This gear steers the drive wheel of a warehouse truck. It sits on a reducer's output shaft and turns a large ring gear.

- Ring gear: 130 teeth, module 2, 20° flanks. Its teeth stand between z 0 and 20 mm.
- The ring gear must reach 90° a second. The reducer's shaft turns at 60 rpm at most. The distance between the axes is free.
- Peak torque at the ring gear is 300 N m, in both directions.
- The shaft points down: 20 mm diameter, key 6 × 6 × 32 mm, shoulder at z 36. Its end is at z 0.3 and tapped M6 for a screw with a 25 mm washer.
- Above z 24 the gear passes into a 60 mm hole in a plate.
- Greased, indoors, 300 a year. Mechanics fit it from below.

Speed sets the tooth count. The shaft's 60 rpm is 360° a second, so 33 teeth give 360 × 33 / 130 = 91° a second. With 32 it would be 88.6, too slow. More teeth would only cost steering torque.

At the peak the teeth carry 300 N m / 0.130 m = 2.3 kN. Over 20 mm of width at module 2, with a form factor of about 0.37, that bends them with some 156 MPa. 42CrMo4 takes this easily. The teeth are cut 0.15 mm thin for backlash.

The key is 32 mm long but the teeth are only 20 mm wide, so a hub carries on to the shaft's shoulder at 36 mm. At 36 mm diameter it keeps 5.2 mm of wall over the keyway and 12 mm of air in the plate's hole. The washer pulls the pinion against the shoulder.

The blank is turned, broached, hobbed and blackened. The keyway runs right through, as broaching needs.

The model, in build123d:

```python
"""Pinion."""

import math
from collections import namedtuple
from build123d import *

MODULE = 2
BACKLASH = 0.15
GEAR_Z = (276, 296)
Pinion = namedtuple("Pinion", "teeth bore hub length key key_length screw washer pilot")
STEER_PINION = Pinion(33, 20, 36, 36, 6, 32, 6, (6.4, 25, 1.5), 60)  # 197 : 1 with the reducer
FORE = (1, 0, 0)
LEFT = (0, 1, 0)
UP = (0, 0, 1)
SIDES = (-1, 1)  # right, left
CUT = Mode.SUBTRACT


def polar(r, degrees):
    return r * math.cos(math.radians(degrees)), r * math.sin(math.radians(degrees))


def across(axis, at):
    """The plane square to an axis. Its sketch reads (y, z) for X, (x, z) for Y and (x, y) for Z."""
    return {"X": Plane.YZ.offset(at), "Y": Plane.XZ.offset(-at), "Z": Plane.XY.offset(at)}[axis]


def corner_arcs(points):
    """The way round corners (u, v) or (u, v, radius): one point for a sharp corner, three for a round one."""
    way = []
    for before, corner, after in zip([points[-1], *points], points, [*points[1:], points[0]]):
        p, r = Vector(*corner[:2]), corner[2] if len(corner) > 2 else 0
        if not r:
            way.append([p])
            continue
        a, b = (Vector(*before[:2]) - p).normalized(), (Vector(*after[:2]) - p).normalized()
        half = math.acos(a.dot(b)) / 2
        way.append([p + a * (r / math.tan(half)), p + (a + b).normalized() * (r / math.sin(half) - r), p + b * (r / math.tan(half))])
    return way


def outline(points, plane=Plane.XY):
    way = corner_arcs(points)
    with BuildSketch(plane) as sketch:
        with BuildLine():
            for here, ahead in zip(way, [*way[1:], way[0]]):
                if len(here) == 3:
                    ThreePointArc(*here)
                if (here[-1] - ahead[0]).length > 1e-6:
                    Line(here[-1], ahead[0])
        make_face()
    return sketch.sketch


def rectangle(u0, u1, v0, v1, r=0):
    return [(u0, v0, r), (u1, v0, r), (u1, v1, r), (u0, v1, r)]


def plate(axis, a, b, points, mode=Mode.ADD):
    """An outline extruded from a to b along an axis."""
    extrude(outline(points, across(axis, min(a, b))), abs(b - a), dir={"X": FORE, "Y": LEFT, "Z": UP}[axis], mode=mode)


def block(x0, x1, y0, y1, z0, z1, r=0, mode=Mode.ADD):
    plate("Z", z0, z1, rectangle(x0, x1, y0, y1, r), mode)


def rods(axis, a, b, d, spots=((0, 0),), mode=Mode.ADD):
    with BuildSketch(across(axis, min(a, b))) as sketch:
        with Locations(*spots):
            Circle(d / 2)
    extrude(sketch.sketch, abs(b - a), dir={"X": FORE, "Y": LEFT, "Z": UP}[axis], mode=mode)


def holes(axis, a, b, d, spots=((0, 0),)):
    rods(axis, a, b, d, spots, CUT)


def gear_teeth(teeth, z):
    """The outline of a spur gear with 20 degree involute flanks and a tooth on +x."""
    pitch = MODULE * teeth / 2
    base, root, tip = pitch * math.cos(math.radians(20)), pitch - 1.25 * MODULE, pitch + MODULE
    involute = lambda r: math.tan(a := math.acos(min(base / r, 1))) - a
    half = lambda r: math.degrees((math.pi * MODULE / 2 - BACKLASH) / (2 * pitch) + involute(pitch) - involute(r))
    foot = max(root, base)
    flank = (foot, (2 * foot + tip) / 3, tip)
    step = 360 / teeth
    with BuildLine() as tooth:
        for s in SIDES:
            ThreePointArc(*[polar(r, s * half(r)) for r in flank])
            if root < foot:
                Line(polar(root, s * half(foot)), polar(foot, s * half(foot)))
        Line(polar(tip, -half(tip)), polar(tip, half(tip)))
        Line(polar(root, half(foot)), polar(root, step - half(foot)))
    rim = Wire([edge.rotate(Axis.Z, k * step) for k in range(teeth) for edge in tooth.edges()])
    return Pos(0, 0, z) * Face(rim)


def keyway(gear):
    """How far from the axis a keyway DIN 6885 reaches in the shaft and in the hub."""
    return gear.bore / 2 - gear.key / 2 - 0.5, gear.bore / 2 + gear.key / 2 - 0.2


gear = STEER_PINION

width = GEAR_Z[1] - GEAR_Z[0]
with BuildPart() as pinion:
    extrude(gear_teeth(gear.teeth, 0), width, dir=UP)
    rods("Z", width, gear.length, gear.hub)
    holes("Z", 0, gear.length, gear.bore)
    block(0, keyway(gear)[1], -gear.key / 2, gear.key / 2, 0, gear.length, mode=CUT)

result = pinion.part
```
